A servo's flat lead passes through the end wall of its case and must not pull on the solder joints inside. Datum: the lead's centre in the wall's outer face; mm.

- Lead: three PVC wires of Ø1.3 side by side, joined by 0.7 thick webs, 3.9 wide in all.
- Wall: 1.15 thick, with an opening 6 wide and 3.1 high. The opening's top is a separate case part, against which the wall closes last.
- Inside, a circuit board begins 2.65 from the datum.
- A 10 N tug must be held, and the lead must not kink at the wall.
- The servo enters its tray lead end first, so whatever stands outside should be short and yielding.
- Dust should not pass the opening.
- 200,000 a year.

The relief has to grip a finished ribbon, so I mould it in TPU directly onto the lead, where it bonds. The mould halves part at the lead's centre plane and pinch it.

A 6 mm neck fills the opening, and 8.4 mm wide ears lie on both sides of the wall. Each ear overlaps the wall by 1.2 mm. In a 10 N tug the inner ears shear at 10 / (2 × 1 × 3.1) = 1.6 MPa, which is modest for TPU; the bond to the PVC still needs a pull test. The inner ears are 1 mm thick and end 0.5 mm short of the board.

The neck is 3.5 mm high in a 3.1 mm opening. Closing the case squeezes it by 11%, which blocks dust and stops rattling.

Outside, the relief stands out 3.5 mm. Beyond the 1 mm thick ear its nose narrows to 5.4 × 2.6 mm over 2.5 mm, so it bends progressively with the lead and yields when the servo goes into its tray.

The part in build123d (millimetres):

```python
"""Strain relief. Moulded onto the lead, to which it bonds; its ears hook the wall. Its origin lies on the lead, in the outer face of the case"""

from build123d import *

WALL = 1.15
COVER_DRAFT = 1
LOWER_SEAM_Z = 4.9
FLOOR_Z = 1.8
WIRE_D = 1.3
RIBBON_WEB = 0.7
NOTCH_W, RELIEF_SQUEEZE = 6, 0.4  # closing the case squeezes the relief between the floor and the whole thickness of the end wall
RELIEF_EAR_W, RELIEF_EAR_T, RELIEF_NOSE_L, RELIEF_TIP_W, RELIEF_TIP_H = 8.4, 1, 3.5, 5.4, 2.6


def ribbon_section():
    """The three wires of the lead and the webs between them."""
    with BuildSketch() as section:
        Rectangle(2 * WIRE_D, RIBBON_WEB)
        for side in (1, 0, -1):
            with Locations((side * WIRE_D, 0)):
                Circle(WIRE_D / 2)
    return section.sketch


half = (LOWER_SEAM_Z - FLOOR_Z + RELIEF_SQUEEZE) / 2
side = [(RELIEF_EAR_W / 2, -WALL - RELIEF_EAR_T), (RELIEF_EAR_W / 2, -WALL), (NOTCH_W / 2, -WALL), (NOTCH_W / 2, 0),
        (RELIEF_EAR_W / 2, 0), (RELIEF_EAR_W / 2, RELIEF_EAR_T), (RELIEF_TIP_W / 2, RELIEF_NOSE_L)]
with BuildPart() as relief:
    with BuildSketch():
        Polygon(*side, *[(-x, y) for x, y in reversed(side)], align=None)
    extrude(amount=half, both=True, taper=COVER_DRAFT)
    with BuildSketch(Plane.YZ):
        for way in (1, -1):
            Polygon(*[(RELIEF_EAR_T, way * half), (RELIEF_NOSE_L, way * RELIEF_TIP_H / 2), (RELIEF_NOSE_L, way * half)][::way], align=None)
    extrude(amount=RELIEF_EAR_W, both=True, mode=Mode.SUBTRACT)
    extrude(Plane.XZ * ribbon_section(), amount=2 * RELIEF_NOSE_L, both=True, mode=Mode.SUBTRACT)

result = relief.part
```
